Cables and hoses reach a C-arm's holder on one side and leave it for the X-ray tube on the other. This piece takes them across the top.

The bundle is 66 mm thick. At each end it is held by an expanding rubber ring that needs a smooth 100 mm bore, 16 mm deep, and an edge for its lip. Two supports, 20 mm wide, hold the piece from below and around it; their outer faces are at ±127 mm from the middle. Beside the piece the holder's covers reach out to ±165, and lower down, level with the holder's turning axis 312 mm below the piece's middle, to ±230. The hoses, in sleeves 120 mm thick, must hang clear of them. Some leads turn down into the holder through a 40 mm hole in its roof, centred 40 mm to the near side. Each hose pulls with up to 200 N. 120 a year.

A plain round tube does all of this, except that it can't by itself keep the hoses clear of the covers. The rubber rings ask for a 100 mm bore, and stock tube of 110 x 5 mm has it from end to end, so nothing needs turning.

It is 380 mm long. The ends stand 25 mm outside the covers beside them, and 63 mm outside the supports. A hose that comes down 315 mm from the middle, as below, pulls 188 mm outside its support. There 200 N bends the tube with 38 N m, which is under 1 MPa; the bundle sets the size, not the load.

Lower down the covers reach 40 mm further out than the ends, so a hose that hung straight from an end would lie on them. Each must first run on level, and come down with its middle at least 290 mm from the tube's, which is 100 mm beyond the end. With the holder upright the near hose is laid at about 315 mm, which leaves 25 mm; how both lie as the holder turns must be tried on the first stand.

One 40 mm hole in the underside, 40 mm to the near side, faces the hole in the holder's roof, so leads drop straight down. The 17 mm of space around the bundle lets them leave it.

Material is aluminium 6063-T6, sawn, drilled in a jig and powder coated. Powder would draw back from sharp edges, and the leads turn over the hole's. So before coating, the hole's edges are rounded by 1 mm and the sawn ones broken by 0.5 mm. Each rubber ring still has 15.5 of its 16 mm in the full bore, and 4 mm of flat edge under its lip.

CAD program (FreeCAD, mm):

```python
"""Cross tube."""

import FreeCAD as App
import Part
from FreeCAD import Vector

CROSS_D = 110
CROSS_WALL = 5
CROSS_L = 380
DROP_Y, DROP_D = -40, 40  # leads drop from the cross tube into the holder
DROP_ROUND, END_BREAK = 1, 0.5  # of the hole's edges and the sawn ones, so that powder covers them

end = Vector(0, -CROSS_L / 2, 0)
along = Vector(0, 1, 0)

part = Part.makeCylinder(CROSS_D / 2, CROSS_L, end, along)
part = part.cut(Part.makeCylinder(CROSS_D / 2 - CROSS_WALL, CROSS_L, end, along))
part = part.makeChamfer(END_BREAK, [e for e in part.Edges if isinstance(e.Curve, Part.Circle)])

part = part.cut(Part.makeCylinder(DROP_D / 2, CROSS_D, Vector(0, DROP_Y, -CROSS_D)))
# where the hole meets the tube's two faces
part = part.makeFillet(DROP_ROUND, [e for e in part.Edges if isinstance(e.Curve, Part.BSplineCurve)])

result = part
Part.show(result)
```
